- Carries the induced current in the rotor of a closed four-pole, 60 Hz hoist motor, and stirs the air round the winding heads.
- Core: 86 mm long, 79.3 mm across. It has 30 closed slots of 32 mm² each, lying 27.7 to 39.2 mm from the axis and twisted 15° from end to end, which is one stator slot.
- The stator, with an 80 mm bore, is pushed over the finished rotor.
- Fixed walls stand 17.5 mm from one end of the core and 27 mm from the other. Fixed hubs fill the middle up to 53 mm across. The winding heads begin at 85 mm across.
- Duty: 5.0 N m at 1,725 rpm in either direction, for 30 minutes, in air of up to 40 °C.
- 12,000 a year.

Slip is 1,800 - 1,725 = 75 rpm, so the cage turns 5.0 x 7.85 = 39 W into heat. It needs sound joints between bars and rings, and some way to shed that heat.

I die cast it in aluminium, of the well-conducting rotor grade 170.1, straight through the core's slots. Bars, rings and blades are then one piece, with no joints to braze. The twist of one stator slot evens out the torque.

With 30 bars and four poles, a ring carries 2.4 times a bar's current. Each ring is 6 mm thick and about 11.9 mm wide, or 71 mm² against the bar's 32 mm², so both run at nearly the same current density. The rings span 27 to 39.4 mm from the axis. That covers the bars' ends and still passes the stator's bore.

Ten blades, 9 mm high, stand on each ring. They are radial because the motor runs both ways, and they end 2.5 mm short of the nearer wall. A 10 mm wide land on one ring takes the gate.

The model, in FreeCAD:

```python
"""Rotor cage. Bars, end rings and fan blades, cast in one round the core."""

import math
import FreeCAD as App
import Part
from FreeCAD import Vector

EDGE_R = 0.6
STACK = 86
SLOTS = 24
BARS = 30
END_RING = 6
BAR_HEAD, BAR_FOOT, RING_R = (37.3, 1.9), (28.7, 1), (27, 39.4)  # place and radius of a bar's two ends; inside and outside of the end rings
SKEW = 360 / SLOTS
FAN_BLADES = 10
FAN_H = 9
GATE_LAND = 5
Z = Vector(0, 0, 1)


def polar(r, angle, about=(0, 0)):
    return about[0] + r * math.cos(math.radians(angle)), about[1] + r * math.sin(math.radians(angle))


def slot(x, length, width, z):
    """Outline of a slot along X, with its middle at x."""
    r = width / 2
    x0, x1 = x - length / 2 + r, x + length / 2 - r
    return Part.Wire([
        Part.LineSegment(Vector(x0, -r, z), Vector(x1, -r, z)).toShape(),
        Part.Arc(Vector(x1, -r, z), Vector(x1 + r, 0, z), Vector(x1, r, z)).toShape(),
        Part.LineSegment(Vector(x1, r, z), Vector(x0, r, z)).toShape(),
        Part.Arc(Vector(x0, r, z), Vector(x0 - r, 0, z), Vector(x0, -r, z)).toShape(),
    ])


def rotor_bars():
    """Drop-shaped, between parallel teeth 4 wide that carry 1.5 T; each lamination is turned a little against the last."""
    head, foot = ([Vector(*polar(r, side * (90 + 180 / BARS), (x, 0)), 0) for side in (-1, 1)] for x, r in (BAR_HEAD, BAR_FOOT))
    section = Part.Wire([
        Part.Arc(head[0], Vector(sum(BAR_HEAD), 0, 0), head[1]).toShape(),
        Part.LineSegment(head[1], foot[1]).toShape(),
        Part.Arc(foot[1], Vector(BAR_FOOT[0] - BAR_FOOT[1], 0, 0), foot[0]).toShape(),
        Part.LineSegment(foot[0], head[0]).toShape(),
    ])
    spine = Part.Wire([Part.LineSegment(Vector(0, 0, 0), Vector(0, 0, STACK)).toShape()])
    helix = Part.makeHelix(STACK * 360 / SKEW, STACK, 1)
    sweep = Part.BRepOffsetAPI.MakePipeShell(spine)
    sweep.setAuxiliarySpine(helix, True, 0)
    sweep.add(section)
    sweep.build()
    sweep.makeSolid()
    skewed = sweep.shape()
    return [skewed.rotated(Vector(), Z, 360 * k / BARS) for k in range(BARS)]


inner, outer = RING_R
narrowing = 2 * FAN_H * math.tan(math.radians(4))
ends = []
for face, way in ((0, -1), (STACK, 1)):
    top = face + way * END_RING
    ring = Part.makeCone(outer, outer - 0.5, END_RING, Vector(0, 0, face), Z * way)
    ring = ring.cut(Part.makeCone(inner, inner + 0.5, END_RING, Vector(0, 0, face), Z * way))
    middle = (inner + outer) / 2
    blade = Part.makeLoft([
        slot(middle, 8.5, 3, top),
        slot(middle, 8.5 - narrowing, 3 - narrowing, top + way * FAN_H),
    ], True, True)
    blades = [blade.rotated(Vector(), Z, 360 * k / FAN_BLADES) for k in range(FAN_BLADES)]
    end = ring.fuse(blades).removeSplitter()
    roots = [e for e in end.Edges if abs(e.CenterOfMass.z - top) < 0.01 and e.Length < outer - inner]
    ends.append(end.makeFillet(EDGE_R, roots))

gate = Part.makeBox(2 * GATE_LAND, outer - BAR_HEAD[0], GATE_LAND, Vector(-GATE_LAND, BAR_HEAD[0], -GATE_LAND))
part = ends[0].fuse([ends[1], gate]).removeSplitter()
part = part.fuse(rotor_bars()).removeSplitter()

result = part
Part.show(result)
```
